A bench-top robot stands on this plate, which is also the bottom of its welded plinth. Coordinates: x across, y to the rear, from the robot's centre on the underside.
- Station below: flat steel plate, x ±200, y −60 to 140. Four M10 bolts come up at x ±115, y −35 and 115; two 8 mm dowels at x ±115, y 40.
- Two spine plates stand on top at x ±30, each with M8 screws from below at y −34, 0 and 34. The underside must stay flat.
- Side boxes: outer plates with inner faces at x ±228.5, inner plates from x ±160 outward, all reaching forward to a slope that is at y −239 when 16 mm up.
- Centre cover: front at y −70, rear at y 148.
- Cable bush: 50 mm hole at x 0, y 85.
- Overturning moment 250 N·m forward.
- 60 a year, welded to its neighbours.

It has to be welded and also carry accurate holes, so I take 5052-H32 plate, which welds well, and mill it underside up in one setting. That puts bolts, dowels and counterbores on one datum.

The thickness is 15.88 mm. It gives the M10 threads 1.6 diameters, and 250 N·m over the 175 mm from the station plate's front edge to the rear bolts is only 1.4 kN for the pair. It also lets me sink the M8 heads 8.6 mm deep, below the face, with 7.3 mm left under them.

The outline is a U. Two legs run forward under the side boxes to y −238, just inside their slope. Between them the plate stops at y −70, flush with the centre cover, so nothing sticks out over the worktop. The inner corners have a 7 mm radius for the cutter. The dowel holes are reamed right through.

CAD program (build123d, mm):

```python
"""Plinth base."""

import math
from dataclasses import dataclass
from build123d import *

def corners(x, y):
    return [(x, y), (-x, y), (-x, -y), (x, -y)]


PITCH = {2: 0.4, 2.5: 0.45, 3: 0.5, 4: 0.7, 5: 0.8, 6: 1, 8: 1.25, 10: 1.5}
CLEAR = {2.5: 2.9, 3: 3.4, 4: 4.5, 5: 5.5, 6: 6.6, 8: 9, 10: 11}
SPINE_X = 30
SPINE_FOOT_SCREWS = (-34, 0, 34)
PLINTH_HALF = 238
CHEEK_W = 78
PLINTH_FRONT = -70
BASE_T = 15.88
CHEEK_T = 9.53
CHEEK = ((148, 0), (148, 140), (60, 228), (-40, 228), (-230, 52), (-243, 0))  # y, z
PLINTH_BOLTS, PLINTH_DOWELS, PLINTH_CABLES = [(x, y + 40) for x, y in corners(115, 75)], ((115, 40), (-115, 40)), (0, 85, 50)


@dataclass
class Holes:
    """A pattern of holes that go into a face. A tapped hole's depth is its thread's; a blind one is drilled three pitches further."""
    face: Plane
    spots: list
    d: float
    depth: float
    kind: str = "drill"  # drill, ream or tap
    blind: bool = False
    counterbore: tuple = None  # diameter, depth
    countersink: float = 0

    @property
    def places(self):
        return [self.face.location * Pos(x, y) for x, y in self.spots]

    @property
    def drill_depth(self):
        return self.depth + (3 * PITCH[self.d] if self.kind == "tap" else 1 if self.kind == "ream" else 0) * self.blind

    @property
    def drill_d(self):
        return {"drill": self.d, "ream": round(self.d - 0.1, 1) if self.d < 13 else round(self.d) - 0.5}.get(self.kind) or round(self.d - PITCH[self.d] + 0.001, 2 if self.d < 3 else 1)

    @property
    def threads(self):
        return [{"male": False, "d": self.d, "pitch": PITCH[self.d], "from": point(at), "to": point(at, z=-self.depth)} for at in self.places if self.kind == "tap"]


def point(at, x=0.0, y=0.0, z=0.0):
    return [round(v, 4) for v in (at * Pos(x, y, z)).position]


def top(z):
    return Plane.XY.offset(z)


def underside(z):
    return Plane((0, 0, z), x_dir=(1, 0, 0), z_dir=(0, 0, -1))


def chamfered(points):
    """A closed outline; a third number at a corner is its chamfer."""
    out = []
    for before, here, after in zip(points[-1:] + points[:-1], points, points[1:] + points[:1]):
        if len(here) == 2:
            out.append(here)
        else:
            out += [tuple(h + (o - h) * here[2] / math.dist(here[:2], other[:2]) for h, o in zip(here[:2], other)) for other in (before, after)]
    return out


def outline(points):
    """A flat face; a third number at a corner is its radius."""
    with BuildSketch(mode=Mode.PRIVATE) as sketch:
        Polygon(*[p[:2] for p in points], align=None)
        for x, y, radius in (p for p in points if len(p) == 3):
            fillet(sketch.vertices().sort_by_distance((x, y, 0))[0], radius)
    return sketch.sketch


def spun(profile):
    with BuildPart(mode=Mode.PRIVATE) as solid:
        with BuildSketch(Plane.XZ):
            Polygon(*chamfered(list(profile)), align=None)
        revolve(axis=Axis.Z)
    return solid.part


def pad(shape, plane, height, mode=Mode.ADD, both=False):
    """Extrudes an outline, or a sketch, from a plane."""
    flat = outline(shape) if isinstance(shape, (list, tuple)) else shape
    extrude(flat.moved(plane.location), amount=height, dir=plane.z_dir, both=both, mode=mode)


def drill(*patterns):
    for holes in patterns:
        r, mouth = holes.d / 2, [(holes.d / 2, 0)]
        if holes.counterbore:
            mouth = [(holes.counterbore[0] / 2, 0), (holes.counterbore[0] / 2, -holes.counterbore[1]), (r, -holes.counterbore[1])]
        if holes.countersink:
            mouth = [(holes.countersink / 2, 0), (r, r - holes.countersink / 2)]
        core = [(holes.drill_d / 2, -holes.depth), (holes.drill_d / 2, -holes.drill_depth)] if holes.blind and holes.kind == "tap" else []
        tool = spun([(0, 0), *mouth, (r, -holes.depth if core else -holes.drill_depth), *core, (0, -holes.drill_depth - 0.3 * holes.drill_d * holes.blind)])
        add([tool.moved(at) for at in holes.places], mode=Mode.SUBTRACT)


def make_plate(points, thickness, *patterns):
    with BuildPart() as plate:
        pad(points, Plane.XY, thickness)
        drill(*patterns)
    return plate.part


def plinth_base_holes():
    return [Holes(underside(0), [(side * SPINE_X, -y) for side in (1, -1) for y in SPINE_FOOT_SCREWS], CLEAR[8], BASE_T, counterbore=(14, 8.6)),
            Holes(underside(0), [(x, -y) for x, y in PLINTH_BOLTS], 10, BASE_T, "tap"), Holes(underside(0), [(x, -y) for x, y in PLINTH_DOWELS], 8, BASE_T, "ream")]


half, inner, front, back, toe = PLINTH_HALF - CHEEK_T, PLINTH_HALF - CHEEK_W, PLINTH_FRONT, CHEEK[0][0], CHEEK[-1][0] + 5
x, y, d = PLINTH_CABLES

result = make_plate([(half, toe), (half, back), (-half, back), (-half, toe), (-inner, toe), (-inner, front, 7), (inner, front, 7), (inner, toe)], BASE_T,
                  *plinth_base_holes(), Holes(top(BASE_T), [(x, y)], d, BASE_T))
```
